A pruner's blade rocks on this piece. The blade is 3 mm thick with a 6 mm bore and runs in the middle of a slot in an aluminium head, between guides that stand 0.2 mm clear of it in all. The head is reamed 6 mm right through.

Datum: the front seat, a flat 10.2 mm across. The rear seat, 12 mm across, lies 14.8 mm behind it. The blade loads the bolt with up to 4.2 kN and swings 30°, thousands of times, in sap and rain.

The fitter must be able to draw the head's walls in until the blade swings without side play, and the setting has to hold. From the front we want a plain, smooth head that needs no tool, so it mustn't turn during the adjustment. 100,000 needed each year.

Taking up side play calls for a thread, so this is a bolt with an M5 lock nut and washer on the rear seat. It is cold headed from 23MnB4, hardened to 34 HRC, ground and nickel plated.

The domed head, 9.5 mm across and 2.4 high, fits the front seat. A knurled neck under it, 2 mm long and 0.08 mm over the hole, bites into the aluminium and keeps the bolt from turning, so the head needs no slot.

The shank is 5.95 mm thick, which gives the blade 0.05 mm of play. In double shear it carries 4200 / (2 x 27.8) = 76 MPa. It ends 14.5 mm below the head, 0.3 mm short of the rear seat, so the nut clamps the head's walls and not the bolt's own shoulder. At 23 mm below the head, the bolt's end stands 1 mm past the nut.

CAD program (OpenSCAD, mm):

```openscad
// Blade bolt. Its M5 lock nut draws the frame's guide ribs up to the blade.

$fn = 96;

MAIN_D = 6;
PLAY = 0.05;
FRAME_W = 18;
PIVOT_SEAT_DEPTH = 0.2;
NUT_SEAT_DEPTH = 3;
BOLT_SEAT_Z = FRAME_W / 2 - PIVOT_SEAT_DEPTH;
NUT_SEAT_Z = FRAME_W / 2 - NUT_SEAT_DEPTH;
NUT = [5, 8, 4.7];
MAIN_HEAD = [9.5, 2.4];
END_PLAY = 0.3;
PIN_CHAMFER = 0.6;
// a knurled neck, so much over its hole, keeps each pivot from turning
NECK_LENGTH = 2;
KNURL = 0.08;
BOLT_LENGTH = 23;
BOLT_SHANK = BOLT_SEAT_Z + NUT_SEAT_Z - END_PLAY;

DOME_STEPS = 24;
eps = 0.01;

// A headed pin: the head stands on z = 0, the shank points down.
module domed_pin(shank, head, length) {
    r = shank / 2;
    across = head[0];
    high = head[1];
    rise = high - high / 4;
    dome_r = (pow(across / 2, 2) + pow(rise, 2)) / (2 * rise);
    half = atan2(rise, across / 2); // half the dome's angle from its top to its rim
    dome = [
        for (i = [DOME_STEPS : -1 : 0])
            let (a = 2 * half * i / DOME_STEPS)
                [dome_r * sin(a), high - dome_r * (1 - cos(a))]
    ];

    rotate_extrude()
        polygon(concat(
            [
                [0, -length],
                [r - PIN_CHAMFER, -length],
                [r, -length + PIN_CHAMFER],
                [r, 0],
                [across / 2, 0]
            ],
            dome
        ));
}

// The pin with a knurled neck under its head, drawn smooth
module necked(hole) {
    children();
    translate([0, 0, -NECK_LENGTH])
        cylinder(d = hole + KNURL, h = NECK_LENGTH + eps);
}

shank = MAIN_D - PLAY;
thread = NUT[0];

module pin() {
    domed_pin(thread, MAIN_HEAD, BOLT_LENGTH);
    translate([0, 0, -BOLT_SHANK])
        cylinder(d = shank, h = BOLT_SHANK + eps);
}

union() {
    necked(MAIN_D) pin();
}
```
